A balanced arm is trimmed for its tool by drawing its counterweight out of the arm's tail by up to 112 mm. This piece carries the counterweight and guides it.

Datum: the counterweight's pin axis, X toward the arm's pivot. The counterweight has a seat 20.2 mm high that is straight to X -41; an M6 countersunk screw at X 0 pulls this piece into it. When pushed in, the tail's channel changes at X 54: outward of it, it is 20.2 mm high and 8 mm deep from the tail's wall, and open on the opposite side, where this piece may stand out; inward of it, it is a groove 10.4 mm wide, open below, with room to about X 120. Fully drawn out, the tail ends at X 57, and a good 50 mm must still be inside. An M6 clamp screw at X 70 pulls one broad face against the tail's wall, and nothing may stand out of that face.

The hung weight is 43 N. Extra mass is welcome here. Dry indoor use, 50 a year.

Bright mild steel flat bar of 20 x 10 mm fits the channel as it comes, with 0.2 mm of play in height, so the sliding faces need no milling. Steel also adds about 0.24 kg where weight is wanted.

I saw it to 157 mm, from X -40 to X 117. Fully drawn out, 60 mm stays in the tail. The weight then hangs 57 mm beyond the tail's end: 43 x 57 = 2,450 N mm on a section of 667 mm3 is under 4 MPa, so strength is no issue.

The nose has 1.5 mm chamfers to find the channel. The hole at X 0 is countersunk so that the screw head lies 0.3 mm below the face and can't rub on the tail. The clamp thread at X 70 is M6 through the full 10 mm.

The part in FreeCAD (millimetres):

```python
"""Tail slide. Origin on the axis of the counterweight's pin, on the face that seats in the counterweight; X points to the arm's pivot."""

import FreeCAD as App
import Part
from FreeCAD import Vector

TAIL = 150
SLIDE_DEPTH = 20
SLIDE_THICK = 10
SLIDE_LEAD = 1.5
SLIDE_ENDS = (33, 190)
CLAMP_AT = 80
DISC_SCREW_SUNK = 0.3
CAP_THREAD = 6
M6_CLEAR, M6_SINK = 6.6, 13.44  # for the ISO 10642 countersunk screw

part = Part.makeBox(
    SLIDE_ENDS[1] - SLIDE_ENDS[0],
    SLIDE_DEPTH,
    SLIDE_THICK,
    Vector(TAIL - SLIDE_ENDS[1], -SLIDE_DEPTH / 2, 0),
)
end_edges = [e for e in part.Edges if abs(e.CenterOfMass.x - (TAIL - SLIDE_ENDS[0])) < 0.01]
part = part.makeChamfer(SLIDE_LEAD, end_edges)

# 90 degree countersink: as deep as its radius grows
sink_radius = M6_SINK / 2 + DISC_SCREW_SUNK
sink_depth = sink_radius - M6_CLEAR / 2
screw_hole = Part.makeCylinder(M6_CLEAR / 2, SLIDE_THICK)
screw_sink = Part.makeCone(M6_CLEAR / 2, sink_radius, sink_depth, Vector(0, 0, SLIDE_THICK - sink_depth))
clamp_hole = Part.makeCylinder(CAP_THREAD / 2, SLIDE_THICK, Vector(TAIL - CLAMP_AT, 0, 0))

result = part.cut(screw_hole).cut(screw_sink).cut(clamp_hole)
Part.show(result)
```
